This is the right side wall of a waisted equipment cabinet on a cart, 300 a year. It closes the electronics in, carries no load but knocks, and is wiped with disinfectant.

Datum: cart centre at floor level, y rearward, z up. In plan the outer face runs through (256, −280), (212, 65) and (256, 280). The top cover's underside, which it must meet closely, passes through (y, z) = (−277, 395), (−135, 443), (−55, 450), (172, 450), (218, 490) and (277, 516).

M4 fixing points wait behind it at y = −262 (z 250, 360), y = 262 (z 260, 470), y = −150, 0, 150 (z 213), and about (−230, 394) for the cover's corner. The floor plate's edge, z 207 to 219, should be hidden. Feet pass below z = 207 forward of y = −180, with a side that slopes forward as it rises, and behind y = 229. The panel needs its own M4 earth point near y = −30, z = 300.

One sheet of 2 mm 5052-H32, laser cut and bent once, makes the whole wall. The only bend is the vertical one at the waist, about 19°, and it also stiffens the sheet. Laser cutting suits the stepped top edge, which needs no tool at 300 a year.

The top edge follows the cover's underside with 0.5 mm to spare in bare metal, which leaves about 0.35 mm once both are coated. With 0.1 mm the two would touch: the coats on edge and cover, about 0.07 mm each, would use it up, and the cover's bends stray by more. The lower edge drops to z = 182 between the feet, 25 mm below the floor plate, and steps up to 207.5 over each foot; the front notch slopes with the foot's side.

The M4 holes are 5 mm, so eight fixing points on four different neighbours can still be met. A pressed-in stud takes the earth lead. The panel is powder coated for wiping, with the contact area round the stud masked so that the earth terminal meets bare metal.

CAD program (FreeCAD, mm):

```python
"""Right panel."""

import FreeCAD as App
import Part
from FreeCAD import Vector
import math

BASE_Z, BASE_T = 207, 12
FOOT_X = 211
FOOT_Y = 236
FOOT_W = 112
FOOT_TOP = 85
FOOT_SPACER = 21
CASTOR_X = FOOT_X + FOOT_SPACER
CASTOR_Y = FOOT_Y + FOOT_SPACER
CASTOR_H = 155
OUTRIGGER_SPLAY = 15
OUTRIGGER_BOLTS = (-115, -75)
REAR_FOOT_W = 60
HALF_W, HALF_D, WAIST_HALF, WAIST_Y = 256, 280, 212, 65
SHEET = 2
BEND_R = 3
SKIRT_Z = 182
TOP_GAP = 0.5  # from the top edge to the cover in bare metal: room for both coats and the cover's bends
FRONT_LIP = 12
LIP_GAP = 0.5
REAR_LIP = 24
ROOF = [(-HALF_D - SHEET - LIP_GAP, 395), (-135, 445), (-55, 452), (172, 452), (218, 492), (HALF_D + SHEET, 521)]
CLEAT_Y = -235
CLEAT_HOLE = 16
FRONT_SCREW_Z, REAR_SCREW_Z, SILL_SCREW_Y = (250, 360), (260, 470), (-150, 0, 150)
PANEL_EARTH_Z = 300
SIDE_EARTH_Y = -30
CLEAR = {3: 3.4, 4: 4.5, 5: 5.5, 6: 6.6, 8: 9, 12: 13.5}
X = Vector(1, 0, 0)
Y = Vector(0, 1, 0)
Z = Vector(0, 0, 1)


def polar(radius, degrees):
    return radius * math.cos(math.radians(degrees)), radius * math.sin(math.radians(degrees))


def outline(corners):
    """A flat face through corners (x, y), or (x, y, r) where one is rounded."""
    points, turns = [Vector(c[0], c[1], 0) for c in corners], []
    for k, (corner, p) in enumerate(zip(corners, points)):
        if len(corner) == 2:
            turns.append((p, p))
            continue
        r, a, b = corner[2], (points[k - 1] - p).normalize(), (points[(k + 1) % len(points)] - p).normalize()
        half = a.getAngle(b) / 2
        turns.append((p + a * (r / math.tan(half)), p + (a + b).normalize() * (r / math.sin(half) - r), p + b * (r / math.tan(half))))
    edges = []
    for turn, following in zip(turns, turns[1:] + turns[:1]):
        if len(turn) == 3:
            edges.append(Part.Arc(*turn).toShape())
        if (following[0] - turn[-1]).Length > 1e-6:
            edges.append(Part.LineSegment(turn[-1], following[0]).toShape())
    return Part.Face(Part.Wire(edges))


def beside(points, gap):
    """The polyline that runs gap to the left of points."""
    ways = [(Vector(*b) - Vector(*a)).normalize() for a, b in zip(points, points[1:])]
    lefts = [Z.cross(w) for w in ways]
    shifts = [(a + b) * (gap / (1 + a.dot(b))) for a, b in zip(lefts[:1] + lefts, lefts + lefts[-1:])]
    return [(p[0] + s.x, p[1] + s.y) for p, s in zip(points, shifts)]


def strip(points, thickness, radius):
    """The section of a bent sheet that lies to the left of points, with this inside radius."""
    far = beside(points, thickness)
    lefts = [(Vector(*b) - Vector(*a)).cross(Vector(*c) - Vector(*b)).z > 0 for a, b, c in zip(points, points[1:], points[2:])]
    near = [points[0], *((*p, radius + thickness * left) for p, left in zip(points[1:], lefts)), points[-1]]
    far = [far[0], *((*p, radius + thickness * (not left)) for p, left in zip(far[1:], lefts)), far[-1]]
    return outline(near + far[::-1])


def drilled(at, along, d, depth):
    """The cutter of a through hole, a little longer than the hole at both ends."""
    past = 0.6
    return Part.makeCylinder(d / 2, depth + 2 * past, at - along * past, along)


SIDE_LINE = [(HALF_W, -HALF_D), (WAIST_HALF, WAIST_Y), (HALF_W, HALF_D)]


def wall(y, inset=0):
    """The point of the side panel's outer face at y, moved in by inset, and the way in."""
    a, b = (Vector(*p) for p in (SIDE_LINE[:2] if y < WAIST_Y else SIDE_LINE[1:]))
    inward = Z.cross((b - a).normalize())
    p = a + (b - a) * ((y - a.y) / (b.y - a.y))
    return p + inward * inset, inward


def wall_holes(y, levels, d):
    at, inward = wall(y)
    return [drilled(at + Z * z, inward, d, SHEET) for z in levels]


OUTRIGGER = App.Placement(Vector(CASTOR_X, CASTOR_Y, CASTOR_H), App.Rotation(Z, OUTRIGGER_SPLAY))
FRONT_SCREW_Y, REAR_SCREW_Y = 18 - HALF_D, HALF_D - 18
COVER_LINE = [(ROOF[-1][0], ROOF[-1][1] - REAR_LIP), *ROOF[::-1], (ROOF[0][0], ROOF[0][1] - FRONT_LIP)]
RIGHT_STUD = wall_holes(SIDE_EARTH_Y, [PANEL_EARTH_Z], 4)[0]


def skirt(half, foot):
    """Lower edge of a panel from its middle outward, notched over the foot."""
    return [(foot - FOOT_W / 2 - 1, SKIRT_Z), (foot + FOOT_W / 2 - FOOT_TOP - 1, BASE_Z + 0.5), (half, BASE_Z + 0.5)]


RIGHT_LINE = [tuple(wall(3 - HALF_D)[0])[:2], SIDE_LINE[1], tuple(wall(HALF_D - 3)[0])[:2]]
SLOPE_FOOT, SLOPE_HEAD = (Vector(0, *p) for p in beside(ROOF[:2], -SHEET))  # the underside of the cover's front slope
SLOPE_NORMAL = X.cross(SLOPE_HEAD - SLOPE_FOOT).normalize()
CLEAT_ANGLE = math.degrees(SLOPE_NORMAL.getAngle(wall(CLEAT_Y)[1]))


def cleat_place():
    """In the corner between the cover's front slope and the side panel, x pointing inward."""
    at, inward = wall(CLEAT_Y, SHEET)
    across = (inward - SLOPE_NORMAL * inward.dot(SLOPE_NORMAL)).normalize()
    origin = at + Z * ((SLOPE_FOOT - at).dot(SLOPE_NORMAL) / SLOPE_NORMAL.z)
    return App.Placement(origin, App.Rotation(across, SLOPE_NORMAL, across.cross(SLOPE_NORMAL), "XYZ"))


def side_cleat_hole(d):
    """The hole that meets the cleat's nut, in the sheet that lies on it."""
    place = cleat_place()
    at, along = Vector(*polar(CLEAT_HOLE, -CLEAT_ANGLE)), Vector(*polar(1, 90 - CLEAT_ANGLE))
    return drilled(place.multVec(at - along * SHEET), place.Rotation.multVec(along), d, SHEET)


def side_holes():
    return [h for y, levels in [(FRONT_SCREW_Y, FRONT_SCREW_Z), (REAR_SCREW_Y, REAR_SCREW_Z), *((y, [BASE_Z + BASE_T / 2]) for y in SILL_SCREW_Y)] for h in wall_holes(y, levels, CLEAR[4] + 0.5)]


def rear_skirt(half):
    """Lower edge of a side panel's rear half, notched where the rear foot passes under it."""
    origin = OUTRIGGER.multVec(Vector(-OUTRIGGER_BOLTS[1], -REAR_FOOT_W / 2 - 1, 0))
    way = OUTRIGGER.Rotation.multVec(X)
    at, inward = wall(CASTOR_Y, SHEET)
    y = origin.y + way.y * (at - origin).dot(inward) / way.dot(inward)
    return [(y, SKIRT_Z), (y + 1, BASE_Z + 0.5), (half, BASE_Z + 0.5)]


edge = skirt(HALF_D + 5, FOOT_Y)
sheet = strip(RIGHT_LINE, SHEET, BEND_R).extrude(Z * ROOF[-1][1])

_, rear, *top, front, _ = beside(COVER_LINE, SHEET + TOP_GAP)
profile = outline([(-y, z) for y, z in edge[::-1]] + rear_skirt(HALF_D + 5) + [(*rear, BEND_R), *((*p, 6) for p in top), (*front, BEND_R)])
profile.Placement = App.Placement(Vector(0, 0, 0), App.Rotation(Y, Z, X, "XYZ"))

part = sheet.common(profile.extrude(X * (HALF_W + 1)))
part = part.cut([*side_holes(), side_cleat_hole(CLEAR[4] + 0.5), RIGHT_STUD])

result = part.removeSplitter()
Part.show(result)
```
